Please design the rear closure of a twin air cylinder, 1,000 a year. Datum: middle of the joint face; x right, z up, in mm.

The housing's face is 45.2 × 22.2. It has two bores of 11.96 at x ±9.5, M3 threads 7.5 deep at x ±18, z ±6.2, and 2.5 air galleries at x 0, z ±4.5. Hoses screw into 10-32 ports at x ±9.525, reaching 4.9 deep. The right port feeds the right bore and the upper gallery; the left port feeds the left bore and the lower gallery. Air must be throttled so that a piston runs at about 500 mm/s.

Each piston's ring pad, 10.7 outside and 6.5 inside, has an air groove 1.2 wide and 0.5 deep across its striking face. It stops against the closure 2.4 inside the bore, with up to 800 N. The joint is sealed by 2 mm nitrile sheet, 14.8 wide round both bores, squeezed by about 22%. Supply is up to 10 bar, dry or oiled.

One piece has to seal, distribute air and stop the pistons. I mill it from 6061-T6 bar in two set-ups and anodise it clear.

Two pilots, 11.85 across and 2.4 long, centre it in the bores, and their ends are the stops. Around them a recess 1.55 deep squeezes the sheet by 0.45 mm while the faces still close metal to metal. At 16.7 wide it leaves the rubber room to spread.

Behind the sheet, a slot 2.4 wide leads from each pilot's rim to its gallery. It cuts into the rim no more than 0.05 mm past the pad's outer edge, so the pad lands on almost whole metal. Each port ends in a 0.55 mm orifice, the throttle; the speed it gives is to be tested.

Four M3 screws share about 450 N of air, but an 800 N blow in one bore falls mostly on the nearer pair. That makes about 420 N on each of these two, well within their strength. Turned half round, the cap is the same, so it can't be fitted wrongly.

CAD program (build123d, mm):

```python
"""Cap. Origin: the middle of the face that meets the body. Turned half round, it is the same."""

from build123d import *

EDGE = 0.25  # break on outside edges
MOUTH = 0.15  # break on the mouths of plain holes
LEAD = 0.3  # lead-in of seats, pilots and threads
SIDES = (1, -1)  # right, left
ROD_PITCH = 19.0
ROD_X = ROD_PITCH / 2
UNF_10_32 = (4.83, 0.794, 4.0)
SCREW_CLEAR = 3.4
CAP_W, CAP_H, CAP_T = 43.7, 20, 6.35
SPIGOT_D, SPIGOT_L = 11.85, 2.4  # pilots in the bores, and the rear stops
PORT_PITCH, PORT_TAP_DEPTH, PORT_DRILL_DEPTH = 19.05, 6.1, 7.3  # 10-32 UNF ports
ORIFICE_D = 0.55  # in each port's floor: it is meant to hold a piston to about 500 mm/s
CAP_SCREW_ACROSS, CAP_SCREW_UP = 36, 12.4
CAP_SCREWS = [(s * CAP_SCREW_ACROSS / 2, t * CAP_SCREW_UP / 2) for t in SIDES for s in SIDES]
CAP_CBORE_D, CAP_CBORE_DEPTH = 6, 3.3
GALLERY_UP = 4.5  # both lie in the middle of the web
SLOT_W, SLOT_DEPTH, SLOT_START = 2.4, 3.1, 6.5  # its round end is centred this far from a pilot's axis, so it reaches in to 5.3 and notches only the rim
RECESS_W, RECESS_DEPTH = 16.7, 1.55  # the cap closes metal to metal and squeezes sheet of 1.8 to 2.2 by 14 to 30%
ALONG_Y = (Align.CENTER, Align.MIN, Align.CENTER)
TO_REAR = (-90, 0, 0)  # turns +z to +y


def turned(outline):
    """A solid of revolution about z, from (radius, z) corners."""
    with BuildPart(mode=Mode.PRIVATE) as solid:
        with BuildSketch(Plane.XZ):
            with BuildLine():
                Polyline(outline, close=True)
            make_face()
        revolve(axis=Axis.Z)
    return solid.part


def screw_seat(d, depth, length):
    """A counterbored clearance hole for an M3 socket screw."""
    r, clear = d / 2, SCREW_CLEAR / 2
    return turned([(0, 0), (r + MOUTH, 0), (r, -MOUTH), (r, -depth), (clear, -depth), (clear, -length), (0, -length)])


def air_slot_ends(side):
    """From the rim of a pilot to its gallery, as (x, z) from the cap's middle."""
    pilot, gallery = Vector(side * ROD_X, 0), Vector(0, side * GALLERY_UP)
    return pilot + (gallery - pilot).normalized() * SLOT_START, gallery


r, core, through = UNF_10_32[0] / 2, UNF_10_32[2] / 2, CAP_T + SPIGOT_L
port = turned([(0, 0), (r + MOUTH, 0), (r, -MOUTH), (r, -PORT_TAP_DEPTH), (core, -PORT_TAP_DEPTH), (core, -PORT_DRILL_DEPTH),
               (ORIFICE_D / 2, -PORT_DRILL_DEPTH), (ORIFICE_D / 2, -through), (0, -through)])
seat = screw_seat(CAP_CBORE_D, CAP_CBORE_DEPTH, CAP_T)
with BuildPart() as cap:
    Box(CAP_W, CAP_T, CAP_H, align=ALONG_Y)
    chamfer(cap.edges().filter_by(Plane.XZ), EDGE)
    # Pilots
    with BuildSketch(Plane.XZ):
        with Locations([(s * ROD_X, 0) for s in SIDES]):
            Circle(SPIGOT_D / 2)
    extrude(amount=SPIGOT_L)
    chamfer(cap.edges().group_by(Axis.Y)[0], LEAD)
    # Recess for the seal
    with BuildSketch(Plane.XZ):
        SlotCenterToCenter(ROD_PITCH, RECESS_W)
        with Locations([(s * ROD_X, 0) for s in SIDES]):
            Circle(SPIGOT_D / 2, mode=Mode.SUBTRACT)
    extrude(amount=-RECESS_DEPTH, mode=Mode.SUBTRACT)
    # Air slots from the bores to the galleries
    with BuildSketch(Plane.XZ.offset(-SLOT_DEPTH)):
        for start, end in map(air_slot_ends, SIDES):
            SlotCenterPoint((start + end) / 2, end, SLOT_W)
    extrude(amount=SLOT_DEPTH + SPIGOT_L, mode=Mode.SUBTRACT)
    # Ports and screw seats
    for hole, places in ((port, [(s * PORT_PITCH / 2, 0) for s in SIDES]), (seat, CAP_SCREWS)):
        with Locations([Location((x, CAP_T, z), TO_REAR) for x, z in places]):
            add(hole, mode=Mode.SUBTRACT)

result = cap.part
```
